This part carries the switchgear in a welding gantry's control cabinet, 27 kg in all, and is wired on the bench before it drops in from above. Inside, the cabinet is 575 mm high, with 20 mm free behind the part; its roof opening is 606 mm wide, from x 22 to 628. From the cabinet's lower left outer corner (x; heights), two rails have M4 threads at x 35 and 615; 30, 290, 550. The units take M4 screws that reach in 5 mm: 82, 154, 226, 298 and 470; 327, 533. 85 and 150; 117, 223. 220; 99.5, 240.5. 535; 82, 258. 435; 177, 293. 295, 355 and 415; 52, 148. 120; 37, 93. A circuit board uses M3 at 266, 330 and 394; 191, 279. A cable passes at 230; 290 in a 25 mm hole. The units must be earthed through it. Thirty a year.

Nuts behind the panel would be out of reach once it hangs 20 mm from the wall, so every unit screws straight into it. That sets the thickness: 4 mm gives an M4 screw one diameter of thread.

The sheet is 600 × 550 mm. It laps both rails and passes the roof opening with 3 mm at each side, so it can be lowered in with everything wired. Panel and units together weigh about 37 kg, which two people can lift.

Laser cutting makes all holes from one datum: 28 core holes for the units, six for the board, six 5 mm holes for the rail screws and the cable hole. Tapping and plating follow.

The S235 is zinc-plated and not painted, because paint would keep the units' feet from making earth contact.

CAD program (build123d, mm):

```python
"""Back panel."""

from collections import namedtuple
from build123d import *

BOTH = (-1, 1)
CUT = Mode.SUBTRACT


def grid(us, vs):
    return [(u, v) for u in us for v in vs]


def row(count, pitch, middle=0):
    return [middle + (k - (count - 1) / 2) * pitch for k in range(count)]


GROMMET_HOLE = 25
CABINET_W = 650
CABINET_H = 580
RESISTOR_LEAD = (230, 290)
PANEL_T = 4
BACK_PANEL_SCREWS = grid((35, CABINET_W - 35), row(3, 260, CABINET_H / 2))
Gear = namedtuple("Gear", "w d h spots")  # switchgear on the back panel
AXIS_DRIVE, ARM_DRIVE = Gear(65, 180, 190, grid(row(4, 72, 190), [430])), Gear(240, 190, 190, [(470, 430)])
CONTACTOR, POWER_SUPPLY, CONTROLLER = Gear(55, 110, 90, grid((85, 150), [170])), Gear(60, 125, 125, [(220, 170)]), Gear(130, 170, 160, [(535, 170)])
BREAKER, EARTH_BAR = Gear(54, 75, 80, grid(row(3, 60, 355), [100])), Gear(120, 30, 40, [(120, 65)])
SAFETY = Gear(60, 120, 100, [(435, 235)])
BOARD_AT = (330, 235)
BOARD_HOLES = grid(row(3, 64), (-44, 44))


def rect(u0, u1, v0, v1, r=0, mode=Mode.ADD):
    with Locations(((u0 + u1) / 2, (v0 + v1) / 2)):
        RectangleRounded(u1 - u0, v1 - v0, r, mode=mode) if r else Rectangle(u1 - u0, v1 - v0, mode=mode)


def pierce(spots, d):
    with Locations(*spots):
        Circle(d / 2, mode=CUT)


def gear_screws(gear):
    return [(x, z + s * (gear.h / 2 + 8)) for x, z in gear.spots for s in BOTH]


BOARD_SPOTS = [(BOARD_AT[0] + u, BOARD_AT[1] + v) for u, v in BOARD_HOLES]
GEAR_SCREWS = [spot for gear in (AXIS_DRIVE, ARM_DRIVE, CONTACTOR, POWER_SUPPLY, CONTROLLER, SAFETY, BREAKER, EARTH_BAR) for spot in gear_screws(gear)]

with BuildPart() as p:
    with BuildSketch():
        rect(25, CABINET_W - 25, 15, CABINET_H - 15, 4)
        pierce(BACK_PANEL_SCREWS, 5)
        pierce(GEAR_SCREWS, 4)
        pierce(BOARD_SPOTS, 3)
        pierce([RESISTOR_LEAD], GROMMET_HOLE)
    extrude(amount=PANEL_T)

result = p.part
```
